A camera gimbal hangs from this plate under a drone's hub, and the power distribution board sits on top of it. Make five a year.

Measured from the plate's centre:

- Gimbal: 2.5 kg, so 74 N in a 3 g landing. It seats on the underside, which must be flat with nothing standing proud. Four M3 screws enter from below on an 80 mm circle, on the x and y axes. They need lasting threads.
- Four posts, 7 mm across, carry the plate from above at radius 50 mm on the same axes. Their M3 screws come from below.
- Board: 90 mm across, on four 7 mm spacers at the corners of a 45 mm square, also screwed from below. Its underside should be covered.
- Dew must not collect under the board.

The flat underside decides the thickness. The eight M3 screws for posts and board are countersunk, each 1.66 mm deep. A 1.5 mm sheet would be cut right through, while 3 mm leaves 1.34 mm of straight hole.

Strength is no problem. Each gimbal screw carries about 18 N, only 10 mm from a post. So I use 6061-T6, which is also soft enough to press in clinch nuts for the gimbal's screws. It is laser cut, then drilled and countersunk.

A 92 mm disc covers the board. Four lugs, 18 mm wide, run out to 56 mm under the posts, which is lighter than a disc of that radius. Beyond each post's countersink 2.6 mm of metal remains. The corners between disc and lugs are rounded to 4 mm.

The 4.2 mm nut holes lie on the lugs' centrelines. The nuts go in from above, and their 6.3 mm heads clear the posts by 3.3 mm. A 30 mm hole in the middle lets water out.

The part in CadQuery (millimetres):

```python
"""Belly plate. Carries the board above it; its screws are sunk, so that the payload seats on a flat face."""

import cadquery as cq

M3_CLEAR = 3.4
M3_SUNK_D = 6.72
BELLY_D, BELLY_T, BELLY_LUG_W, BELLY_LUG_OVER, BELLY_CORNER = 92, 3, 18, 6, 4
BELLY_POSTS = 4
BELLY_POST_R = 50
DRAIN_D = 30
PAYLOAD_SCREWS, PAYLOAD_PCD = 4, 80  # M3 clinch nuts, so that a gimbal bolts on from below
CLINCH_HOLE = 4.2
BOARD_SQUARE = 45


def belly_outline():
    """A disc that covers the board, with a lug under each post."""
    lug_span = 2 * (BELLY_POST_R + BELLY_LUG_OVER)
    return (
        cq.Workplane("XY")
        .circle(BELLY_D / 2)
        .extrude(BELLY_T)
        .union(cq.Workplane("XY").rect(lug_span, BELLY_LUG_W).extrude(BELLY_T))
        .union(cq.Workplane("XY").rect(BELLY_LUG_W, lug_span).extrude(BELLY_T))
        .edges("|Z")
        .fillet(BELLY_CORNER)
    )


plate = (
    belly_outline()
    .faces("<Z")
    .workplane(origin=(0, 0, 0))
    .hole(DRAIN_D)
    .faces("<Z")
    .workplane(origin=(0, 0, 0))
    .polarArray(BELLY_POST_R, 0, 360, BELLY_POSTS)
    .cskHole(M3_CLEAR, M3_SUNK_D, 90)
    .faces("<Z")
    .workplane(origin=(0, 0, 0))
    .rarray(BOARD_SQUARE, BOARD_SQUARE, 2, 2)
    .cskHole(M3_CLEAR, M3_SUNK_D, 90)
    .faces("<Z")
    .workplane(origin=(0, 0, 0))
    .polarArray(PAYLOAD_PCD / 2, 0, 360, PAYLOAD_SCREWS)
    .hole(CLINCH_HOLE)
)

result = plate
```
